An oxygen flow controller delivers its gas through a short pipe end on a 316L block. The customer's line couples to this end over a metal gasket.

- Block: a 12.2 mm socket, 2 mm deep with a drill point below, on the axis of a 4.6 mm gas bore.
- Coupling: 1/4 inch male face seal, 9/16-18 UNF. The top of its sealing bead stands 23.9 mm out from the block's end face.
- The bead is centred on a 7.85 mm circle and stands 0.4 mm proud. Measured back from its top, the nose is 12.2 mm in diameter to 4.8 mm, and the thread ends at 12.8 mm.
- Gas: oxygen at up to 1 MPa, or vacuum, at 5 to 50 °C. All wetted faces must be cleanable for oxygen.
- Nothing is ever removed through this end.
- Quantity: 2,000 a year.

Nothing leaves through this end, so the joint can be permanent. A weld to the block saves a thread and an O-ring. 316L welds to the block's own grade and suits clean oxygen.

The foot is 12.17 mm across and enters the 12.2 mm socket by 2 mm, which locates it for welding. With 23.9 mm outside the block, the piece is 25.9 mm long.

It is turned from bar in one chucking, so the bead runs true to the bore. The bead is rounded to 1.45 mm radius and meets the gasket on a narrow line.

Behind the thread the neck drops to 12.17 mm, below the thread's root of about 12.6 mm, so the threading tool can run out. The neck keeps that diameter down to the foot.

The 4.6 mm bore is as wide as the block's, with the open cone of the socket's drill point between them. It leaves a 3.8 mm wall in the neck. So thick a wall is stressed most at the bore, where 1 MPa causes only 1 x (12.17² + 4.6²)/(12.17² - 4.6²) = 1.3 MPa.

CAD program (build123d, mm):

```python
"""Outlet fitting."""

from build123d import *

UNF_9_16 = (14.29, 1.411, 12.9)
SLIP = 0.03
BLOCK_L = 76.2
OVER_BEADS = 124
SOCKET_DEPTH = 2  # takes the outlet's neck and is fused to its foot; the drill's cone leaves no slit behind it
PORT_D, BEAD_D, BEAD_H, BEAD_W = 4.6, 7.85, 0.4, 2
BEAD_R = BEAD_H / 2 + BEAD_W**2 / (8 * BEAD_H)
NOSE_D, NOSE_L, THREAD_END = 12.2, 4.8, 12.8
FITTING_L = (OVER_BEADS - BLOCK_L) / 2
FACE_SEAL = [(NOSE_D - 1, -BEAD_H), (NOSE_D, -BEAD_H - 0.5), (NOSE_D, -NOSE_L), (UNF_9_16[0], -NOSE_L - 0.6),
             (UNF_9_16[0], 1.1 - THREAD_END), (NOSE_D, -THREAD_END)]
OUTLET = [*FACE_SEAL[:-1], (NOSE_D - SLIP, -THREAD_END), (NOSE_D - SLIP, -FITTING_L - SOCKET_DEPTH)]


def half_section(outline, bore=0):
    """The face between an outline and its bore, to be revolved about z."""
    points = [(bore, outline[0][1]), *outline, (bore, outline[-1][1])]
    with BuildSketch(Plane.XZ) as half:
        Polygon(*[(d / 2, z) for d, z in points], align=None)
    return half.sketch


def bead_section():
    with BuildSketch(Plane.XZ) as bead:
        with Locations((BEAD_D / 2, -BEAD_R)):
            Circle(BEAD_R)
    return bead.sketch


with BuildPart() as fitting:
    revolve(half_section(OUTLET, PORT_D), Axis.Z)
    revolve(bead_section(), Axis.Z)

result = fitting.part
```
